- Job: carries a small motor's rotation round a right angle to the cable wheel of a surgical forceps.
- Datum: the point where the two axes cross.
- Mate: a bevel gear with 20 teeth, module 0.3 at the large end, 20° pressure angle, 1.0 mm face width. Ratio 1:1, 0.03 mm play at the pitch circle. It is stainless steel at 54 HRC.
- Shaft: 1.5 mm, ending 0.7 mm from the datum. A flat 0.55 mm from its axis runs from that end to a step 3.64 mm from the datum.
- A fixed boss stands 5.3 mm from the datum.
- The shaft's ball bearings must not feel a press force.
- Torque: 46 mN m steady, 58 for moments, both ways, at 30 rpm, greased.
- 30 a year.

At the teeth's mean radius of 2.65 mm, 46 mN m is 17.4 N on a tooth. The flank sees about 1,020 MPa, which rules out bronze and soft steel. So the gear is stainless 420, hardened to 54 HRC like its mate. Titanium nitride keeps the two from galling.

The ratio and the mate fix 20 teeth on a 45° cone, 6.42 mm over the tips. The blank is turned, the bore broached, and the gaps are milled from that bore. Lapping with the mate then brings the flanks to bear along their width.

The D bore is 1.52 mm with its flat at 0.56 mm, so the gear slips on without force. The flat drives, and retaining compound fills the gap. A 120° countersink, 1.7 mm wide, lands on the step at the flat's end and sets the back 3.7 mm from the datum, 1.6 mm clear of the boss.

The part in CadQuery (millimetres):

```python
"""Bevel gear. Hardened, lapped with its wheel, and coated like it.

It slips on, so that the ball bearings see no press force. The flat drives it, and retaining compound takes up the play."""

from math import acos, asin, atan, cos, pi, radians, sin, sqrt, tan
import cadquery as cq

MODULE, TEETH, FACE_WIDTH, PRESSURE_ANGLE, CONE_ANGLE = 0.3, 20, 1.0, 20, 45
BACKLASH = 0.03  # at the pitch circle; set at assembly by moving the two gears along their axes
PITCH_R = MODULE * TEETH / 2
CONE_DISTANCE = PITCH_R / sin(radians(CONE_ANGLE))
TOE = 1 - FACE_WIDTH / CONE_DISTANCE  # the small end of a tooth against its large end
ADDENDUM, DEDENDUM = (depth * MODULE * sin(radians(CONE_ANGLE)) for depth in (1, 1.25))
HEEL_TIP = (PITCH_R + ADDENDUM, PITCH_R - ADDENDUM)  # (radius, height)
HEEL_ROOT = (PITCH_R - DEDENDUM, PITCH_R + DEDENDUM)
TOE_TIP, TOE_ROOT = ((r * TOE, h * TOE) for r, h in (HEEL_TIP, HEEL_ROOT))
ROOT_CONE, FACE_CONE = (atan(r / h) for r, h in (HEEL_ROOT, HEEL_TIP))
BASE_CONE = asin(sin(radians(CONE_ANGLE)) * cos(radians(PRESSURE_ANGLE)))
GEAR_BACK = 3.7
GEAR_FIRST_GAP = 180 / TEETH
BOND_GAP = 0.02  # round the shaft, for retaining compound
MOUTH_D, MOUTH_ANGLE = 1.7, 120  # a D bore's lead-in
SHAFT_D = 1.5
SHAFT_FLAT = 0.55  # axis to the driving flat, whose end is the gear's stop


def bevel_flank(cone):
    """The ray from the apex along one flank of a tooth gap at this cone angle: a spherical involute."""
    def roll(angle):
        angle = max(angle, BASE_CONE)
        return acos(cos(angle) / cos(BASE_CONE)) / sin(BASE_CONE) - acos(tan(BASE_CONE) / tan(angle))

    half_gap = (pi + BACKLASH / MODULE) / (2 * TEETH) + roll(cone) - roll(radians(CONE_ANGLE))
    return cq.Vector(sin(cone) * cos(half_gap), sin(cone) * sin(half_gap), cos(cone))


def bevel_gap():
    """One tooth gap, on +x, running out past toe and heel."""
    pitch_line = cq.Vector(sin(radians(CONE_ANGLE)), 0, cos(radians(CONE_ANGLE)))
    rays = [bevel_flank(ROOT_CONE), *(bevel_flank(BASE_CONE + (FACE_CONE - BASE_CONE) * k / 6) for k in range(8))]
    sections = []
    for distance in (CONE_DISTANCE - FACE_WIDTH - MODULE, CONE_DISTANCE + MODULE):
        plane = cq.Plane(pitch_line * distance, (0, 1, 0), pitch_line)
        points = [plane.toLocalCoords(ray * (distance / ray.dot(pitch_line))) for ray in rays]
        right = [(point.x, point.y) for point in points]
        left = [(-x, y) for x, y in right]
        section = (
            cq.Workplane(plane)
            .moveTo(*right[1])
            .spline(right[2:], includeCurrent=True)
            .lineTo(*left[-1])
            .spline(left[-2:0:-1], includeCurrent=True)
            .lineTo(*left[0])
            .lineTo(*right[0])
            .close()
        )
        sections.append(section.val())
    return cq.Solid.makeLoft(sections, True)


def on_back_cone(height):
    return (2 * PITCH_R - height, height)


def d_bore():
    """A D for the shaft's flat."""
    radius = (SHAFT_D + BOND_GAP) / 2
    flat = SHAFT_FLAT + BOND_GAP / 2
    half_width = sqrt(radius**2 - flat**2)
    return (
        cq.Workplane("XY")
        .moveTo(-half_width, flat)
        .lineTo(half_width, flat)
        .threePointArc((0, -radius), (-half_width, flat))
        .close()
        .extrude(GEAR_BACK)
    )


blank = (
    cq.Workplane("XZ")
    .polyline([(0, TOE_ROOT[1]), TOE_ROOT, TOE_TIP, HEEL_TIP, on_back_cone(GEAR_BACK), (0, GEAR_BACK)])
    .close()
    .revolve(360, (0, 0, 0), (0, 1, 0))
)

gap = bevel_gap()
gaps = [
    gap.rotate(cq.Vector(0, 0, 0), cq.Vector(0, 0, 1), GEAR_FIRST_GAP + 360 / TEETH * i)
    for i in range(TEETH)
]

gear = (
    cq.Workplane(obj=blank.val().cut(*gaps))
    .clean()
    .cut(d_bore())
    .faces(">Z")
    .workplane(origin=(0, 0, GEAR_BACK))
    .cskHole(SHAFT_FLAT, MOUTH_D, MOUTH_ANGLE)
)

result = gear
```
